- Ties the rear edge of a robot's welded sheet hood to the hull's rear wall. The datum is the axis of the screw that comes through the wall.
- Hood: 3 mm aluminium 5052, its underside 180 mm above the axis.
- Wall: a rubber bush with a steel sleeve of 6.6 mm bore sits in it. The sleeve ends 2 mm inside the wall and is clamped against this part.
- The battery's top lies 42 mm below the axis.
- It holds the hood down on a foam gasket squeezed from 6 to 4 mm. The hood's welds may pull it out of place by a millimetre or so.
- The hood comes off for service, so the joint is used often.
- 40 a year, inside a damp hull.

This is a plain strip that hangs from the hood. I cut it by laser from 8 mm aluminium 5052, the hood's own alloy, so it welds to the hood without trouble. It is 30 mm wide and reaches 15 mm below the screw, with 8 mm corners, well clear of the battery.

The thickness serves the thread. A thread cut straight into this soft alloy wears when the hood comes off often, so the screw runs in a stainless wire thread insert, M6 and 6 mm long, which the 8 mm hold.

The 7.3 mm hole is the thread that holds the insert, at its full diameter. It is made only after welding, with the insert's own drill and tap, in line with the hull's hole, because the weld decides where the strip ends up.

The length helps as well. A strip of 30 × 8 mm, 180 mm long, bends by 1 mm for about 46 N, so the screw draws it to the sleeve without straining the hood. It is painted with the hood, with the thread masked. The insert is wound in afterwards, in wet primer, which keeps the damp from between steel and aluminium.

CAD program (build123d, mm):

```python
"""Rear lug."""

import math
from build123d import *

HOOD_T = 3
HOOD_TOP = 555
LUG_T = 8
LUG_W = 30
LUG_Z = 372
INSERT_HOLE = 7.3  # thread for a wire thread insert M6, 6 long, at its full diameter
UP = (0, 0, 1)


def outline(*corners):
    """A face through corners (x, y); a third number rounds that corner."""
    points, arcs = [Vector(c[0], c[1]) for c in corners], []
    for k, corner in enumerate(corners):
        p = points[k]
        if len(corner) < 3:
            arcs.append([p])
            continue
        a, b = (points[k - 1] - p).normalized(), (points[(k + 1) % len(points)] - p).normalized()
        half, r = math.radians(a.get_angle(b)) / 2, corner[2]
        arcs.append([p + a * (r / math.tan(half)), p + (a + b).normalized() * (r / math.sin(half) - r), p + b * (r / math.tan(half))])
    edges = []
    for arc, following in zip(arcs, arcs[1:] + arcs[:1]):
        if len(arc) == 3:
            edges.append(Edge.make_three_point_arc(*arc))
        if (following[0] - arc[-1]).length > 1e-6:
            edges.append(Edge.make_line(arc[-1], following[0]))
    face = Face(Wire(edges))
    return face if face.normal_at().Z > 0 else -face


def drill(points, way, d, depth):
    add([Solid.make_cylinder(d / 2, depth, Plane(p, z_dir=way)) for p in points], mode=Mode.SUBTRACT)


def lug(*top):
    """Hangs from the hood inside the hull's rear wall. The screw's axis is z, which points to the wall; y is up."""
    with BuildPart() as p:
        extrude(outline((-LUG_W / 2, -LUG_W / 2, 8), (LUG_W / 2, -LUG_W / 2, 8), *top), LUG_T)
        drill([(0, 0, 0)], UP, INSERT_HOLE, LUG_T)
    return p.part


result = lug(*[(x, HOOD_TOP - HOOD_T - LUG_Z) for x in (LUG_W / 2, -LUG_W / 2)])
```
